The nose camera of a small drone tilts by 90° in a box made of two halves. This is the rear half. Datum: the tilt axis, which lies in the joint between the halves; x to the craft's left, y rearward, z up.

Requirements:
- Match the front half's rim: 24 x 17.4 mm outside, 1.8 mm corners, 1.2 mm wall, and stay aligned with it.
- Stay within 10 mm of the tilt axis, and between cheeks at x = ±12.5.
- Keep an 8.5 mm square camera module from moving back. Its centre is at x = 4.1, its rear face at y = -0.5.
- Two thread-forming screws, 1.4 x 4 mm with 2.7 mm heads, come from behind at x = -5, z = ±4. The front half's bosses end at y = 0.
- Let a 1 mm cable out to the left along the tilt axis.
- Black, light, and 100,000 a year.

A light black shell with a few inner details suits an ABS moulding with 1.2 mm walls, parted at the joint.

The box has to swing within 10 mm of the axis. So it is only 6.5 mm deep, and its height falls from 17.4 to 12 mm at the back, which brings the rear corners to about 9 mm.

Six tongues reach 1 mm into the front half, just inside its wall: two above, two below and one at each side. They keep the halves from shifting and from turning. The two at the sides stop only one sense of turning. In the other, with a single pair above and below at x = -8.6, 1.7 mm holes round 1.4 mm screws, 8 mm apart, would let the back twist by 2°, which puts the rims out of line by about 0.6 mm at the left, where the cable leaves. So a second pair stands at x = 7. With 0.1 mm of play at each tongue, the two pairs, 15.6 mm apart, leave 0.1 + 5 x 0.2 / 15.6 = 0.16 mm there, and the two screws only have to clamp. The screw heads sink 5.5 mm deep and bear on a 1 mm web, so 3 mm of thread is left for the front half.

Two ribs at z = ±3 end 0.03 mm behind the module and keep it from backing out. A half-round groove of 1.3 mm in the left rim lets the cable leave.

CAD program (CadQuery, mm):

```python
"""Camera back. ."""

import math
import cadquery as cq

WALL, THIN, RIB = 1.2, 1.0, 1.2
SLIGHT = 0.5
GAP = 0.1  # between pieces that only lie beside each other
SMALL_CLEAR = 1.7
SMALL_SINK = 3.0
CAMERA_BACK = [(0, 24, 17.4), (2.5, 23.9, 17.3), (6.5, 23, 12)]
CAMERA_R = 1.8
LENS_X = 4.1
MODULE_BACK = 0.5
CAMERA_SCREWS = [(-5, -4), (-5, 4)]
TRUNNION_END = 14.2
TRUNNION_SLOT = 1.3


def lean(height, angle=SLIGHT):
    return height * math.tan(math.radians(angle))


def pin(at, root, tip, d):
    """A boss, or the core of a hole, from y = root to y = tip: d across at its tip, and wider toward its root."""
    height = root - tip
    cone = cq.Solid.makeCone(d / 2 + lean(height), d / 2, height, cq.Vector(at[0], root, at[1]), cq.Vector(0, -1, 0))
    return cq.Workplane(obj=cone)


def rib(a, b, root, tip, t=RIB):
    """A drafted rib from a to b (x, z), t thick at its tip, from y = root to y = tip."""
    height = root - tip
    w, h = abs(b[0] - a[0]) or t, abs(b[1] - a[1]) or t
    grow = 2 * lean(height)
    return (
        cq.Workplane("XZ", origin=((a[0] + b[0]) / 2, root, (a[1] + b[1]) / 2))
        .rect(w + grow, h + grow)
        .extrude(height, taper=SLIGHT)
    )


def camera_box(inset=0.0):
    """The back half of the camera's housing, from the plane of its axis."""
    levels = [-inset, CAMERA_BACK[1][0], CAMERA_BACK[2][0] - inset]
    wires = [
        cq.Workplane("XZ", origin=(0, y, 0))
        .rect(w - 2 * CAMERA_R, h - 2 * CAMERA_R)
        .offset2D(CAMERA_R - inset)
        .val()
        for y, (_, w, h) in zip(levels, CAMERA_BACK)
    ]
    return cq.Workplane(obj=cq.Solid.makeLoft(wires, True))


inside = camera_box(WALL / 2)
back = camera_box().cut(camera_box(WALL))

# six tongues find the inside of the front half; the pairs above and below stand apart, so that the halves can't turn
_, width, height = CAMERA_BACK[0]
depth = CAMERA_BACK[-1][0]
tongue_room = inside.union(cq.Workplane("XZ").rect(width, height).extrude(2))
for s in (-1, 1):
    for (x, z), (u, v) in (
        ((-8.6, s * (height / 2 - WALL - GAP)), (0, s)),
        ((7, s * (height / 2 - WALL - GAP)), (0, s)),
        ((s * (width / 2 - WALL - GAP), -5.5 * s), (s, 0)),
    ):
        tongue = rib((x - 1.4 * u, z - 1.4 * v), (x, z), depth, -1).intersect(tongue_room)
        root = rib((x - u, z - v), (x + 0.7 * u, z + 0.7 * v), depth, GAP, 0.95).intersect(inside)
        back = back.union(tongue).union(root)

# the camera's cable leaves through the left trunnion
back = back.cut(
    cq.Workplane("YZ").workplane(offset=9.9).circle(TRUNNION_SLOT / 2).extrude(TRUNNION_END + 1 - 9.9)
)

for at in CAMERA_SCREWS:
    back = back.union(pin(at, 7, 0, SMALL_SINK + 2).intersect(inside))
for z in (-3, 3):
    back = back.union(rib((LENS_X - 3, z), (LENS_X + 3, z), depth - WALL / 2, 0.03 - MODULE_BACK, WALL))

# each screw's counterbore to its seat, and its clearance hole on through
for at in CAMERA_SCREWS:
    back = back.cut(pin(at, depth + 0.5, THIN, SMALL_SINK))
back = back.cut(
    cq.Workplane("XZ", origin=(0, THIN + 0.2, 0))
    .pushPoints(CAMERA_SCREWS)
    .circle(SMALL_CLEAR / 2)
    .extrude(THIN + 0.2 + 0.01)
)

result = back
```
